Job: hold the top and bottom plates of a drone's wing box apart and carry the shear between them. The plates are flat, 1.9 mm thick, with 50 mm between their inner faces, and can be slotted wherever you like. One web stands across the aircraft near the box's front edge and an identical one near its rear edge, 75 mm behind.

Measure from the aircraft's middle. Two ribs, 9.5 mm thick, stand at 84 mm to either side. They are bonded to the web's face and pass the lift on to the body. The arms' hinge blocks leave 400 mm of length in all.

Signal leads cross the web within 22 mm of the middle, between 23 and 44 mm above the lower plate.

At full thrust two rotors lift 150 N each on either side, shared by both webs. One stands 412 mm to the side and 615 mm ahead of the line midway between the webs, the other 825 mm to the side and 100 mm behind that line. Yearly need: 400.

Shear is small. Half of 300 N is 150 N, but the rotors also twist the box: 150 N x (615 - 100) mm is 77 N m, or 1030 N on each web if the plates take none of it. The front web then carries 1180 N. Over 50 x 1.9 mm that is 12.4 MPa, and 6061-T6 bears some 160 in shear. So the web can be cut by laser from the same 1.9 mm 6061 sheet as the plates, and anodised.

It is 380 mm long and 50 mm high. Six tabs on each edge, 12 mm long, enter slots in the plates, place the web and hold it while the adhesive cures. They sit at 40, 110 and 170 mm from the middle, clear of the ribs at 84. Each tab stands out 1.7 mm, so it ends 0.2 mm inside the plate's outer face.

The leads get one window of 56 x 27 mm in the middle, with 6 mm corners. It leaves 20 mm below and 3 mm above, and the leads clear it by 3 mm. The tabs also fit upside down, where the web would block the leads, so it is glued in with the 3 mm strip uppermost.

With equal lift on both sides 3 mm would be enough below too, because the lift has already left the web at the ribs, and no shear is left between them.

But the aircraft rolls by unequal lift. With one side at full thrust and the other idle, 150 N x (328 + 741) mm = 160 N m acts on ribs that stand 168 mm apart. That puts up to 950 N between them, 475 N on each web. With only 3 mm above and below the window, that would bend each strip at its ends with 475 / 2 x 28 mm = 6.7 N m, and a strip of 3 x 1.9 mm yields at 0.8. The 20 mm strip below the window carries all 475 N at 105 MPa.

The model, in build123d:

```python
"""Wing web, drawn lying flat: x runs across the aircraft from its middle, and y up from half the box's height, 25 above the lower plate."""

from build123d import *

PLATE = 1.9
BOX = 50
WEB_Y = 78
SPAR_X = (-137, -62)                            # the wing's webs
BULKHEAD_X = (-102, 366)
TAB = 12
WING_WEB, STEM_WEB, BULKHEAD, TAIL_WEB = 380, 498, 153.8, 82                      # lengths
WEBS = {"Wing web": (WING_WEB, (-170, -110, -40, 40, 110, 170), [(x, 0, 90) for x in SPAR_X]),
        "Stem web": (STEM_WEB, (-220, -150, -75, 0, 75, 150, 220), [(121, side * WEB_Y, 0) for side in (1, -1)]),
        "Bulkhead": (BULKHEAD, (-60, 60), [(x, 0, 90) for x in BULKHEAD_X]),
        "Tail web": (TAIL_WEB, (-16, 16), [(412, 69, -8), (412, -69, 8), (524, 0, 90)])}


def outline(corners):
    """A flat face through corners (x, y) or (x, y, radius)."""
    area = sum(a[0] * b[1] - a[1] * b[0] for a, b in zip(corners, corners[1:] + corners[:1]))
    face = Face(Wire.make_polygon([c[:2] for c in (corners if area > 0 else corners[::-1])]))
    for x, y, radius in (c for c in corners if len(c) > 2):
        face = face.fillet_2d(radius, [face.vertices().sort_by_distance((x, y, 0))[0]])
    return face if face.normal_at().Z > 0 else -face


def oblong(x, y, long, wide, radius):
    return outline([(x + i * long / 2, y + j * wide / 2, radius) for i, j in ((1, 1), (-1, 1), (-1, -1), (1, -1))])


def disc(x, y, d):
    return Pos(x, y) * Face(Wire.make_circle(d / 2))


def flat(face, thickness, holes=(), windows=()):
    """A plate on z = 0 with round holes ((x, y), d) and windows."""
    with BuildPart() as part:
        with BuildSketch():
            add(face)
            if holes or windows:
                add([disc(*at, d) for at, d in holes] + list(windows), mode=Mode.SUBTRACT)
        extrude(amount=thickness)
    return part.part


name = "Wing web"
windows = [oblong(0, 8.5, 56, 27, 6)]           # for the leads; the 20 mm below it carry the shear when the aircraft rolls

length, tabs, _ = WEBS[name]
with BuildSketch() as sketch:
    Rectangle(length, BOX)
    with Locations(*[(x, 0) for x in tabs]):
        Rectangle(TAB, BOX + 2 * (PLATE - 0.2))

result = flat(sketch.face(), PLATE, windows=windows)
```
